- Diagonal tie at an upper corner of a stepladder's rear frame; it keeps the corner from racking.
- Datum: its upper rivet, in the front face of the top cross member. The lower rivet is in the rail flange, 51 mm outward and 62 mm down, on a parallel surface 19 mm further back. Both are 4.8 mm blind rivets.
- The cross member's lower edge is 11 mm below the upper rivet, and the brace must pass it.
- A 50 N sideways push at the ladder's top gives about 100 N along the brace, either way.
- Used in damp places; two per ladder, 200,000 a year.

The two rivets are √(51² + 62²) = 80 mm apart on surfaces offset by 19 mm, so a flat strip will not do. I crank one: S355 strip, 16 x 1.9 mm, blanked and bent in a progressive die, then zinc plated.

The upper end stays flat for 23 mm from its hole. That is 18 mm downward on the strip's centreline, but at its outward edge the bend starts only 12 mm down. The member's edge is at 11 mm, so the strip clears it by about 1 mm before it slants back, and this flat must not be shortened. The lower flat is 11 mm, and the ends are round.

The offset bends the strip: 100 N x 19/2 = 950 N·mm at each end. Across a 4.9 mm hole, the remaining 11.1 x 1.9 mm has 6.7 mm³ of section modulus, which gives 142 MPa against 355. It is strong enough, though springier than a straight tie.

A pressed rib, 1 mm high, stiffens the slanted part. It stops well short of the bends, whose inside radius is two thicknesses.

The model, in FreeCAD:

```python
"""Rear knee brace."""

import FreeCAD as App
import Part
from FreeCAD import Vector
from math import atan2, cos, degrees, hypot, radians, sin, tan

HEIGHT = 1744
SPREAD = 1046
FRONT_BASE = 555
FRONT_LEAN, REAR_LEAN, FLARE = 17, 12.8, 3.6
GAUGE = 17  # from the web to the line of rivets in a flange
HORIZONTALS = (261, 850, 1417)
HORIZONTAL_DEPTH = 19
PIVOT_DROP = 34
PIVOT_DEPTH = 13
PIVOT_PLAY = 0.25
REAR_KNEE = (118, 62)
KNEE_W, KNEE_T, KNEE_RIB, REAR_KNEE_FLATS = 16, 1.9, (4, 1), (23, 11)
BLIND_HOLE = 4.9
PIVOT_WASHER = (6.4, 12, 1.6)
X_AXIS, Y_AXIS, Z_AXIS = Vector(1, 0, 0), Vector(0, 1, 0), Vector(0, 0, 1)
FRONT = App.Placement(Vector(0, -SPREAD / 2, 0), App.Rotation(X_AXIS, -FRONT_LEAN))
REAR = (App.Placement(Vector(0, SPREAD / 2, 0), App.Rotation(Z_AXIS, 180))
        * App.Placement(Vector(0, 0, 0), App.Rotation(X_AXIS, -REAR_LEAN)))
TAPER = tan(radians(FLARE))


def up_slope(height, depth, lean):
    return (height + depth * sin(radians(lean))) / cos(radians(lean))


def rivet_line(base, along):
    rail_seat = App.Placement(Vector(base / 2, 0, 0), App.Rotation(Y_AXIS, -FLARE))
    return rail_seat.multVec(Vector(-GAUGE, 0, along))


def web_x(section, base, point):
    """Half the width of a section over its webs, on the line across through a point."""
    return base / 2 - section.inverse().multVec(point).z * TAPER


PIVOT_SLOPE = up_slope(HEIGHT - PIVOT_DROP, PIVOT_DEPTH, REAR_LEAN)
PIVOT = REAR.multVec(Vector(0, PIVOT_DEPTH, PIVOT_SLOPE))
SKIRT_X, HINGE_GAP = web_x(FRONT, FRONT_BASE, PIVOT), PIVOT_WASHER[2] + PIVOT_PLAY
REAR_BASE = 2 * (SKIRT_X - HINGE_GAP + PIVOT_SLOPE * TAPER)


def knee_ends(base, along, knee):
    """A knee brace's rivets in its rung and in the rail."""
    return Vector(knee[0], 0, rivet_line(base, along).z), rivet_line(base, along - knee[1])


REAR_KNEE_ENDS = knee_ends(REAR_BASE, HORIZONTALS[2], REAR_KNEE)
STRAP_BEND, RIB_END = 2, 3.5  # inside radius, and the rib's distance from a bend, in thicknesses


def strap(length, rise, flats, width, t, rib, hole):
    """A cranked strip with round ends and a pressed rib."""
    run = length - sum(flats)
    span, slant = hypot(run, rise), atan2(rise, run)

    # corners of the strip's underside and top at the two bends
    miter = t / 2 * tan(slant / 2)
    x1, x2 = flats[0], length - flats[1]
    under = [(x1 + miter, 0), (x2 + miter, rise)]
    top = [(x1 - miter, t), (x2 - miter, rise + t)]

    def bend(shape, *corners):
        return [min(shape.Edges, key=lambda e: e.CenterOfMass.distanceToPoint(Vector(x, 0, z)))
                for x, z in corners]

    profile = [(-width, 0), *under, (length + width, rise),
               (length + width, rise + t), *reversed(top), (-width, t), (-width, 0)]
    body = Part.Face(Part.makePolygon([Vector(x, -width, z) for x, z in profile]))
    body = body.extrude(Vector(0, 2 * width, 0))
    body = body.makeFillet(STRAP_BEND * t, bend(body, under[0], top[1]))
    body = body.makeFillet((STRAP_BEND + 1) * t, bend(body, top[0], under[1]))

    # round ends and holes
    r = width / 2
    a, b = Vector(0, -r, -length), Vector(length, -r, -length)
    c, d = Vector(length, r, -length), Vector(0, r, -length)
    outline = Part.Wire([
        Part.LineSegment(a, b).toShape(),
        Part.Arc(b, Vector(length + r, 0, -length), c).toShape(),
        Part.LineSegment(c, d).toShape(),
        Part.Arc(d, Vector(-r, 0, -length), a).toShape(),
    ])
    body = body.common(Part.Face(outline).extrude(Vector(0, 0, 2 * length)))
    for x in (0, length):
        body = body.cut(Part.makeCylinder(hole / 2, 2 * length, Vector(x, 0, -length)))

    # rib, raised on the top and hollow underneath
    foot, crest, height = rib[0] / 2 + rib[1], rib[0] / 2, rib[1]
    reach = span / 2 - RIB_END * t - foot  # from the rib's middle to the centre of its round end
    section = Part.makePolygon([
        Vector(-reach, -foot, 0), Vector(-reach, foot, 0),
        Vector(-reach, crest, height), Vector(-reach, -crest, height),
        Vector(-reach, -foot, 0)])
    pressing = Part.Face(section).extrude(Vector(2 * reach, 0, 0))
    for side in (-1, 1):
        end = Part.makeCone(foot, crest, height, Vector(0, 0, 0), Z_AXIS, 180)
        end.rotate(Vector(0, 0, 0), Z_AXIS, -90 * side)
        end.translate(Vector(side * reach, 0, 0))
        pressing = pressing.fuse(end)
    pressing = pressing.removeSplitter()
    pressing.Placement = App.Placement(
        Vector(x1 + run / 2, 0, (rise + t) / 2), App.Rotation(Y_AXIS, -degrees(slant)))

    normal = Vector(-sin(slant), 0, cos(slant))
    return (
        body
        .fuse(pressing.translated(normal * (t / 2)))
        .cut(pressing.translated(normal * (-t / 2)))
        .removeSplitter()
    )


result = strap(
    (REAR_KNEE_ENDS[1] - REAR_KNEE_ENDS[0]).Length, -HORIZONTAL_DEPTH,
    REAR_KNEE_FLATS, KNEE_W, KNEE_T, KNEE_RIB, BLIND_HOLE)
Part.show(result)
```
